Each of a crane's two fork arms has a pinion that needs a shaft. Measure from the pinion's middle. The pinion is 53 mm long with a 25 mm bore. On each side a 6305 ball bearing, bore 25 mm, lies from 27 to 44 mm and must be pressed on from the shaft's end. Outside the bearings, hubs with 25 mm bores sit from about 55 to 120 mm: a chain sprocket and a coupling on one arm, a coupling and an encoder on the other. The hubs must slide on by hand. Pinion, sprocket and coupling are driven by 8 x 7 x 50 mm keys. The torque reverses at every stroke and is limited to 300 Nm; the sprocket's chain then pulls 5.2 kN, 90 mm from the middle. One shaft should serve both arms. That makes 200 a year.

All the bores are 25 mm, so the shaft is nearly plain and hundredths decide the fits. The middle 92 mm are 25.01 mm in diameter and grip the bearings and the pinion. Both ends are 24.98 mm for 74 mm. Bearings pass over them freely and hubs slide on by hand. The whole is 240 mm long.

Three key seats, 4 mm deep, lie at the middle and 90 mm to each side. On the encoder's arm one seat stays empty.

At 300 Nm, the 21 mm circle left under a key seat sees 16 x 300,000 / (π x 21³) = 165 MPa in shear. At the bearing the chain bends the shaft with 32 x 5,200 x 54.5 / (π x 25³) = 185 MPa. A key presses with 24,000 / (42 x 3) = 190 MPa. I therefore choose tempered 42CrMo4, turned with the tailstock. The seats are milled, and oil protects the shaft.

The model, in build123d:

```python
"""Pinion shaft, along z. One end lies on z = 0, so the pinion's middle is at z = 120."""

import math
from build123d import *

X = Vector(1, 0, 0)
Z = Vector(0, 0, 1)


def row(first, pitch, count):
    return [first + k * pitch for k in range(count)]


def spread(pitch, count):
    return row(-pitch * (count - 1) / 2, pitch, count)


FORK_KEY = (8, 7, 50, 4, 3.3)
PINION_SHAFT_L = 240
COUPLING_KEY_X = 90
PINION_SHAFT = [(24.98, 74), (25.01, 92), (24.98, 74)]


def at(x=0, y=0, z=0, normal=Z, along=None):
    """A place whose z is normal. On upright faces its y points up, unless its x is given."""
    normal = Vector(normal)
    along = along or (X if abs(normal.Z) > 0.99 else Z.cross(normal))
    return Location(Plane((x, y, z), x_dir=along, z_dir=normal))


def blank(outline, *holes, corner=0):
    """A flat outline (corners, or a diameter) with sets of holes, each (diameter, centres)."""
    with BuildSketch() as sketch:
        if isinstance(outline, list):
            Polygon(*outline, align=None)
        else:
            Circle(outline / 2)
        if corner:
            fillet(sketch.vertices(), corner)
        for diameter, centres in holes:
            with Locations(*centres):
                Circle(diameter / 2, mode=Mode.SUBTRACT)
    return sketch.sketch


def contour(steps, edge=1, inside=False):
    """(radius, z) along steps of (diameter, length), with a lead-in chamfer on each corner that stands out."""
    way, z, points = -1 if inside else 1, 0, []
    for k, (diameter, length) in enumerate(steps):
        r = diameter / 2
        before, after = (min(edge, way * (r - steps[n][0] / 2)) if 0 <= n < len(steps) else edge for n in (k - 1, k + 1))
        points += [(r - way * before, z), (r, z + edge)] if before > 0 else [(r, z)]
        z += length
        points += [(r, z - edge), (r - way * after, z)] if after > 0 else [(r, z)]
    return [p for p, q in zip(points, [None, *points]) if q is None or math.dist(p, q) > 1e-6]


def turned(outside, inside=(), edge=1):
    """The half section of a turned piece, to be revolved about z."""
    length = sum(step[1] for step in outside)
    bore = contour(inside, edge, True) if inside else [(0, 0), (0, length)]
    return Plane.XZ * blank(contour(outside, edge) + bore[::-1])


def key_seat(key, diameter, z):
    """A key's pocket on the +x side of a shaft along z."""
    return key_place(key, diameter, z) * make_key(key)


def key_place(key, diameter, z):
    return at(diameter / 2 - key[3], 0, z, X, Z)


def make_key(key):
    with BuildPart() as part:
        with BuildSketch():
            SlotOverall(key[2], key[0])
        extrude(amount=key[1])
    return part.part


with BuildPart() as part:
    revolve(turned(PINION_SHAFT), Axis.Z)
    add([key_seat(FORK_KEY, 25, PINION_SHAFT_L / 2 + z) for z in spread(COUPLING_KEY_X, 3)], mode=Mode.SUBTRACT)

result = part.part
```
